We need the small roller under the nose of a robot vacuum cleaner. It runs on a fixed 2 mm steel pin, 8 mm above the floor, between two fork cheeks 10.9 mm apart.

The fork swivels about a vertical stem 5 mm ahead of the pin, so the roller also has to twist on the spot without scrubbing hard. The stem's head, 6.5 mm across, hangs down to 8.3 mm above the pin's axis.

It carries about 4 N at 0.23 m/s for two hours at a time, on tiles, wood and thin rugs, among grit and hair, and nobody will oil it. It must not mark the floor. Yearly quantity: 100,000.

The pin's height makes the diameter 16 mm. What remains is the tread, the bearing and the wall thickness.

I mould it in PA6, which runs dry on steel and wears well. The bore is 2.12 mm and the hub 10 mm long, so the pressure is only 4 / (2 × 10) = 0.2 MPa. The hub also sets the side play, about 0.4 mm at each cheek.

The tread is a barrel: full diameter over the middle 2 mm, then falling 0.7 mm in radius toward rounded ends. On a hard floor it touches near its middle, so it twists easily when the fork swings round.

A solid roller would be 7 mm thick from bore to tread and would sink as it cooled. I hollow both sides, leaving a 2 mm web between hub and rim. The two halves are alike, so the mould parts at the middle and the roller fits either way round.

CAD program (CadQuery, mm):

```python
"""Caster roller."""

import cadquery as cq

PIN_D = 2
ROLLER_D = 16
ROLLER_W = 10

r, w, bore = ROLLER_D / 2, ROLLER_W / 2, PIN_D / 2 + 0.06
half = [(bore, w), (2.6, w), (2.7, 1), (r - 2.4, 1), (r - 2.2, w - 0.3), (r - 0.7, w - 0.3), (r, 1)]
roller = (
    cq.Workplane("XZ")
    .polyline(half + [(x, -z) for x, z in reversed(half)])
    .close()
    .revolve(360, (0, 0), (0, 1))
    # the rims of the tread, next in radius to the tread itself
    .edges(cq.selectors.RadiusNthSelector(-2))
    .fillet(0.7)
)

result = roller
```
